Two of these link the pistons of an air slide to its moving plate, so we need 8,000 a year. Each slides in a 6.00 mm bush and through a U-cup seal whose free lip measures 5.6 mm; the seal is pushed on over the front tip.

The length from rear shoulder to front tip is 74.5 mm, set by the stroke. Behind the shoulder come a spacer 6.5 long with a 4.1 mm bore, then a piston 7.5 long with an M4 thread and a 1.5 deep driver slot at its rear. At the front, a collar with a 6 mm socket, 1.5 deep, sits on the tip, held by an M3 screw that enters the rod by 6.9.

With the slide closed, the seal starts 7.0 behind the tip. The rod carries 79 N of thrust and about 250 N of pull at the end stop, without side load. It must be possible to hold it while screws are tightened.

Loads are small: 250 N on an M4 thread's 8.8 mm² is 28 MPa. Surface and seal safety decide the rest. I take 303 stainless, which turns well and doesn't rust in the seal, and grind it centreless to 5.95 mm for 0.05 mm of clearance in the bush.

The tip narrows over a 20 degree cone to 5.4 mm. That is smaller than the seal's free lip, so the lip slides up to the full diameter instead of being cut. An M4 stud 12 mm long reaches 5.5 mm into the piston and stops short of the driver slot. The front has an M3 thread 8 mm deep.

Two flats, 5 mm across, take a spanner. They lie between 1.7 and 5.2 mm from the tip, which leaves 3.5 mm of flat for the spanner, behind the collar.

When the seal is pushed on, its 5.6 mm lip sinks into the flats, and a square step 0.475 mm high at their rear end could cut it. So each flat rises to the full diameter over a 20 degree ramp 1.3 mm long. The ramps end 6.5 mm from the tip, so with the slide closed and at rest they stay 0.5 mm clear of the seal. After milling, all edges of flats and ramps are rounded to 0.2 mm and polished. That takes off less than 0.1 mm, so the model shows these edges sharp.

The model, in build123d:

```python
"""Rod."""

import math
from build123d import *

STROKE = 50
ROD_D = 6
FIT = 0.05  # running and slip clearance, taken off the shaft
LEAD = 0.3  # lead-in chamfer
RAMP_ANGLE = 20  # lead-in for seals (ISO 3601-2)
SIDES = (-1, 1)
PITCH = {2: 0.4, 2.5: 0.45, 3: 0.5, 4: 0.7, 5: 0.8}
POINT_ANGLE = 140
RING_SEAT = 3.5
GAP = 2
COLLAR_T = 3
COLLAR_SOCKET = 1.5
ROD_TIP_D = 5.4
ROD_TAP = (8, 9.5)
FLATS_AF, FLATS_L, FLATS_BACK = 5, 3.5, 1.7  # FLATS_BACK lies between the tip and the flats
STUD_D = 4
STUD_L = 12
BUMPER_T = 2
SUPPORT_T = 3
ROD_COVER_L = 15.5
ROD_COVER_X = -RING_SEAT - SUPPORT_T
ROD_L = STROKE + GAP - COLLAR_T + COLLAR_SOCKET - ROD_COVER_X + ROD_COVER_L + BUMPER_T  # from its shoulder to its tip
HANG = (Align.CENTER, Align.CENTER, Align.MAX)


def tap_drill(size):
    return round(size - PITCH[size], 2)


def point_length(d):
    return d / 2 / math.tan(math.radians(POINT_ANGLE / 2))


def ramp_length(large, small):
    """Length of a lead-in between two diameters."""
    return (large - small) / 2 / math.tan(math.radians(RAMP_ANGLE))


def turned(*profile):
    """A solid of revolution about z, from (diameter, z) corners."""
    with BuildPart(mode=Mode.PRIVATE) as part:
        with BuildSketch(Plane.XZ):
            with BuildLine():
                Polyline([(d / 2, z) for d, z in profile], close=True)
            make_face()
        revolve(axis=Axis.Z)
    return part.part


def tapped(size, thread_depth, drill_depth):
    """Cutter for a blind tapped hole."""
    core = tap_drill(size)
    return turned((0, 0), (size, 0), (size, -thread_depth), (core, -thread_depth), (core, -drill_depth), (0, -drill_depth - point_length(core)))


shaft = ROD_D - FIT
with BuildPart() as rod:
    add(turned((0, 0), (shaft, 0), (shaft, ROD_L - ramp_length(shaft, ROD_TIP_D)), (ROD_TIP_D, ROD_L), (0, ROD_L)))
    Cylinder(STUD_D / 2, STUD_L, align=HANG)
    chamfer(rod.edges().sort_by(Axis.Z)[0], 2 * LEAD)
    with Locations((0, 0, ROD_L)):
        add(tapped(3, *ROD_TAP), mode=Mode.SUBTRACT)
    # Spanner flats, each with a ramp that lifts the seal's lip out. Their edges are polished round to 0.2, which isn't modelled
    front, rear = ROD_L - FLATS_BACK, ROD_L - FLATS_BACK - FLATS_L
    with BuildSketch(Plane.YZ.offset(-ROD_D / 2)):
        for s in SIDES:
            Polygon(
                (s * FLATS_AF / 2, front), (s * FLATS_AF / 2, rear), (s * ROD_D / 2, rear - ramp_length(ROD_D, FLATS_AF)),
                (s * ROD_D / 2, front), align=None)
    extrude(amount=ROD_D, mode=Mode.SUBTRACT)

result = rod.part
```
